This housing is the elbow-shaped link between the fourth and fifth joints of a small robot arm. Datum: where the two axes cross at right angles, the fourth along −z, the fifth along +x.

- Fourth joint, seam at z = −71.5: its output has a 28 mm pilot and a face at z = −59.5, with a 3 mm dowel and six M3 screws on 37 mm, the screws driven from inside. A 62 mm bearing rim stands round it, and the lip seal that runs on it needs a 65 mm seat.
- Fifth joint, seam at x = 64.5: a cartridge enters there, 62 mm across for 17.5 mm, then 50 mm. Six M2.5 screws on 56.5 mm and a 3 mm dowel hold it. Its tail reaches x = −12 and carries a board that must be changeable.
- The lid brings two M3 screws at (−19, ±20, 2) and a 12 mm wide hook, which catches behind a face at x = 37, 28.7 mm from the x axis.

Neighbours are 70 mm across. A stop puts 20 N·m through either joint. IP54; 1,500 a year.

Two accurate bores at right angles, joined by a hollow bend, suit a gravity die casting in A356 round a sand core. The core leaves through both bores and the lid's opening.

The skin is 70 mm across, to run on from its neighbours, with a 5 mm wall. Strength doesn't set that. Even taken as an open half tube, 102 mm round, where the lid's opening is, it sees only 3 × 20,000 / (102 × 5²), about 24 MPa, from 20 N·m.

The half opposite the neck is cut open above z = 2 and back from x = 36. Through it a driver reaches the six output screws, and later the board comes out. The seam leans 3° so that the lid can leave its mould.

In the leg an 8 mm ledge stops the cartridge and takes its screws in threads tapped right through. Under the arch of the opening the wall is thickened locally and milled to a lip at 28.7 mm radius, with a 2 mm groove behind it for the hook. Seats and faces are machined from 1.5 mm of stock.

The part in FreeCAD (millimetres):

```python
"""Wrist 1."""

import math
import FreeCAD as App
import Part
from FreeCAD import Vector

WRIST_OFFSET = 117.5
J3_SEAM = 46  # beside J1; the seam of J4 lies in the plane of J3's
J5_SEAM = 64.5  # below J4
SEAM_GAP = 0.8
WRIST_R = 35
WALL = 5
STOCK = 1.5  # on the machined faces of castings
PRINT = 25  # length of the core prints
LEAD_IN = 0.5
LEDGE_T, LEDGE_TAP, BACK_FACE, SPOT_FACE = 8, 11.5, 3, 4  # the ledges are tapped right through
DOWEL_L = 8
BOSS_D, BOSS_TAP = 8.4, 8  # for the M3 cover screws
SEAM_LEAN = 3  # degrees, where a cover's seam runs along the pull of its mould
MARK_D, MARK_DEPTH, MARK_L = 1.5, 0.4, 4  # the zero marks at the seams
LIP_SEAT = 1.5
LIP_FLOOR = -5.3
HAUNCH = 3
NECK, LEG = WRIST_OFFSET - J3_SEAM, J5_SEAM
BLEND, RIM, SKIRT = 6, 2, 36
SCREWS = [(-19, 20), (-19, -20)]
CATCH_R, CATCH_X, CATCH_H, CATCH_GROOVE, CATCH_ARC = 28.7, 37, 1.1, 2, 28  # a lip under the arch of wrist 1: its bore, its back and the groove behind it

# The small cartridge, size 11. z runs from the seam into the casting that holds it; the output lies at -z.
gear_d = 62
spline_w = 5
ring_front = -3  # the output bearing stands this far out of its casting
gear_end = 11
ring_pcd, ring_count, ring_screw = 56.5, 9, 2.5
out_pcd, out_count = 37, 6
flange_t, wall_t = 3, 5
pilot_d, body_d = 28, 50
out_face = ring_front - 1 - spline_w - flange_t
wall_back = out_face - wall_t
ledge = gear_end + 6.5
ledge_end = ledge + LEDGE_T
ring_turns = [(k + 0.5) * 360 / ring_count for k in range(ring_count)]
short_turns = ring_turns[1::3]
long_turns = [t for t in ring_turns if t not in short_turns]
out_turns = [(k + 0.5) * 360 / out_count for k in range(out_count)]

PITCH = {2.5: 0.45, 3: 0.5}
TAP_ROOM = 1.6  # pitches of drilled hole under a thread
ROUND = 0.5523  # the fullness of a circle


def polar(d, turns, z=0):
    return [Vector(d / 2 * math.cos(math.radians(t)), d / 2 * math.sin(math.radians(t)), z) for t in turns]


def polygon(points):
    return Part.Face(Part.makePolygon(points + points[:1]))


def chamfered(corners):
    """An outline of (r, z) points; a third number breaks that corner by so much."""
    points = []
    for before, (r, z, *size), after in zip(corners[-1:] + corners, corners, corners[1:] + corners[:1]):
        here = Vector(r, 0, z)
        if size:
            points += [here + (Vector(p[0], 0, p[1]) - here).normalize() * size[0] for p in (before, after)]
        else:
            points.append(here)
    return points


def turned(corners):
    return polygon(chamfered(corners)).revolve(Vector(0, 0, 0), Vector(0, 0, 1), 360)


def first_drill(kind, d, depth):
    """Size and depth of the drill that comes before a tap or reamer."""
    if kind == "tap":
        return round(d - PITCH[d], 2), depth + TAP_ROOM * PITCH[d]
    return (round(d) - 0.2, depth + 0.6) if kind == "ream" else (round(d, 2), depth)


def holes(kind, d, depth, spots, way, frame=App.Placement()):
    """Like holes that start at spots and run along +z (way 1) or -z (way -1) of frame."""
    drill_d, end = first_drill(kind, d, depth)
    r = drill_d / 2
    step = [(r, depth), (r, end)] if end > depth else []
    tool = turned([(0, 0), (d / 2, 0), (d / 2, depth), *step, (0, end + (0 if kind == "flat" else 0.36 * r))])
    turn = frame.Rotation * App.Rotation(Vector(1, 0, 0), 0 if way > 0 else 180)
    return [tool.transformed(App.Placement(frame.multVec(s), turn).toMatrix()) for s in spots]


def skin(stretches, half):
    """A smooth solid, symmetric about XZ. Each stretch runs from its first section to its last, steered by those between."""
    def quarter(section, side, outer):
        inner_point, (mx, mz), outer_point = section
        x, z = outer_point if outer else inner_point
        y = side * half
        return [Vector(mx, y, mz), Vector(mx + ROUND * (x - mx), y, mz + ROUND * (z - mz)), Vector(x, ROUND * y, z), Vector(x, 0, z)]

    quarters = [(1, False), (-1, False), (-1, True), (1, True)]
    faces = []
    for stretch in stretches:
        n = len(stretch)
        for q in quarters:
            surface = Part.BSplineSurface()
            surface.buildFromPolesMultsKnots([quarter(s, *q) for s in stretch], [n, n], [4, 4], [0, 1], [0, 1], False, False, n - 1, 3)
            faces.append(surface.toShape())
    for section in (stretches[0][0], stretches[-1][-1]):
        edges = []
        for q in quarters:
            curve = Part.BezierCurve()
            curve.setPoles(quarter(section, *q))
            edges.append(curve.toShape())
        faces.append(Part.Face(Part.Wire(edges)))
    return Part.Solid(Part.Shell(faces))


def bend(a, b, radii):
    """The square corner from a neck a to a span b, with these radii inside, along the widest line and outside."""
    def pull(leg, r):
        return math.copysign(min(max(1.17 * r - abs(leg) / 4, 0.05 * abs(leg)), 0.75 * abs(leg)), leg)

    rails = [[(x0, z0), (x0, z1 - pull(z1 - z0, r)), (x0, z1), (x0 + pull(x1 - x0, r), z1), (x1, z1)] for (x0, z0), (x1, z1), r in zip(a, b, radii)]
    return list(zip(*rails))


def knee_skin(wall=0):
    """Wrist 1, about the point where its axes meet: the leg along x, the neck along -z."""
    r = WRIST_R - wall

    def neck(z):
        return (r, z), (0, z), (-r, z)

    def leg(x):
        return (x, -r), (x, 0), (x, r)

    throat, hip = neck(-WRIST_R - BLEND), leg(WRIST_R + BLEND)
    return skin([[neck(-NECK - STOCK), throat], bend(throat, hip, (BLEND + wall, 12, r - 4)), [hip, leg(LEG + STOCK)]], r)


def knee_opening():
    far, slope = WRIST_R + PRINT, math.tan(math.radians(SEAM_LEAN))
    corner = Vector(SKIRT - slope * WRIST_R, 0, RIM)
    side = polygon([Vector(-far, 0, RIM), corner, Vector(SKIRT + slope * PRINT, 0, far), Vector(-far, 0, far)])
    side.translate(Vector(0, -far, 0))
    prism = side.extrude(Vector(0, 2 * far, 0))
    return prism.makeFillet(13, [e for e in prism.Edges if (e.CenterOfMass - corner).Length < 0.01])


SEAT = App.Placement(Vector(LEG, 0, 0), App.Rotation(Vector(0, 1, 0), -90))  # of J5
SOCKET = App.Placement(Vector(0, 0, -NECK), App.Rotation(Vector(1, 0, 0), 180))  # of J4


def zero_marks():
    """Short grooves on both sides of a seam, which meet at the joint's zero."""
    d = 2 * (WRIST_R - MARK_DEPTH) + MARK_D
    return (holes("flat", MARK_D, MARK_L, polar(d, [90], -SEAM_GAP), -1, SOCKET)
            + holes("flat", MARK_D, MARK_L, polar(d, [-90]), 1, SEAT))


def seat_outline():
    """What is bored away for a cartridge: the seam face, the H7 seat of the output bearing, the ledge and the way for the motor."""
    r, way, cast_way = gear_d / 2 + 0.01, body_d / 2 + 0.4, body_d / 2 + 0.6
    return [(0, -5), (gear_d / 2 + 7, -5), (gear_d / 2 + 7, 0), (r, 0, LEAD_IN), (r, ledge), (way, ledge),
            (way, ledge_end - 1), (cast_way, ledge_end - 1), (cast_way, ledge_end + 1), (0, ledge_end + 1)]


def socket_outline():
    """What is bored away for an output flange: the seam face, the shroud with the seal's seat, the H7 pilot and the spot face under the screws."""
    r, seal, pilot, spot = gear_d / 2 + 0.5, gear_d / 2 + LIP_SEAT, pilot_d / 2, out_pcd / 2 + SPOT_FACE
    back = wall_back - BACK_FACE
    return [(0, 5), (gear_d / 2 + 7, 5), (gear_d / 2 + 7, -SEAM_GAP), (seal, -SEAM_GAP, 0.3), (seal, LIP_FLOOR), (r, LIP_FLOOR),
            (r, out_face), (pilot, out_face, LEAD_IN), (pilot, wall_back), (spot, wall_back), (spot, back), (0, back)]


def ledge_holes():
    return holes("tap", ring_screw, LEDGE_TAP, polar(ring_pcd, long_turns, ledge), 1, SEAT)


def joint_holes():
    return (holes("ream", 3.02, DOWEL_L / 2 + 0.5, polar(ring_pcd, [0], ledge), 1, SEAT)
            + holes("drill", 3.4, wall_t + 1, polar(out_pcd, out_turns, out_face), -1, SOCKET)
            + holes("ream", 3.03, flange_t + 0.3, polar(out_pcd, [0], out_face), -1, SOCKET))


def flange_wall():
    """The wall for an output flange, which thickens at its back where it meets the link's own wall."""
    r, back = gear_d / 2, wall_back - STOCK
    return turned([(0, 5), (r + 8, 5), (r + 8, back - HAUNCH), (r + 0.7, back - HAUNCH), (r - HAUNCH - 0.7, back), (0, back)])


def boss(x, y, toward, z0, z1, d=BOSS_D):
    """A screw boss along z, with a web to the wall that lies toward that angle."""
    r, length = d / 2, 20
    slot = Part.Wire([
        Part.LineSegment(Vector(0, -r, 0), Vector(length, -r, 0)).toShape(),
        Part.Arc(Vector(length, -r, 0), Vector(length + r, 0, 0), Vector(length, r, 0)).toShape(),
        Part.LineSegment(Vector(length, r, 0), Vector(0, r, 0)).toShape(),
        Part.Arc(Vector(0, r, 0), Vector(-r, 0, 0), Vector(0, -r, 0)).toShape(),
    ])
    post = Part.Face(slot).extrude(Vector(0, 0, z1 - z0))
    return post.transformed(App.Placement(Vector(x, y, z0), App.Rotation(Vector(0, 0, 1), toward)).toMatrix())


def knee_holes():
    return holes("tap", 3, BOSS_TAP, [Vector(x, y, RIM) for x, y in SCREWS], -1)


def under_arch(corners, arc):
    """An outline of (x, r) points, swung through arc about the leg's axis, at the crown of the seam."""
    sector = polygon([Vector(x, 0, r) for x, r in corners])
    sector.rotate(Vector(0, 0, 0), Vector(1, 0, 0), -arc / 2)
    return sector.revolve(Vector(0, 0, 0), Vector(1, 0, 0), arc)


def knee_core():
    """The sand core of the link: its room less ledge, flange wall, bosses and catch."""
    inside = [boss(x, y, math.degrees(math.atan2(y, x)), RIM - 13, RIM + 3) for x, y in SCREWS]
    x0, x1 = SKIRT - WALL, SKIRT + WALL
    inside.append(under_arch([(x0, CATCH_R - STOCK), (x1, CATCH_R - STOCK), (x1, WRIST_R), (x0, WRIST_R)], CATCH_ARC))
    inside.append(Part.makeCylinder(gear_d / 2 + 3, ledge_end + 5, Vector(LEG - ledge_end, 0, 0), Vector(1, 0, 0)))
    inside.append(flange_wall().transformed(SOCKET.toMatrix()))
    core = knee_skin(WALL)
    for feature in inside:
        core = core.cut(feature)
    return core


casting = knee_skin().cut(knee_opening()).cut(knee_core())
casting = casting.cut(Part.makeCylinder(CATCH_R, CATCH_GROOVE, Vector(CATCH_X - CATCH_GROOVE, 0, 0), Vector(1, 0, 0)))
casting = casting.cut(Part.makeCylinder(CATCH_R + CATCH_H, CATCH_GROOVE, Vector(CATCH_X, 0, 0), Vector(1, 0, 0)))

# The casting after the mill: seat, socket and holes
result = casting.cut(turned(seat_outline()).transformed(SEAT.toMatrix()))
result = result.cut(turned(socket_outline()).transformed(SOCKET.toMatrix()))
for tool in ledge_holes() + joint_holes() + zero_marks() + knee_holes():
    result = result.cut(tool)
result = result.removeSplitter()
Part.show(result)
```
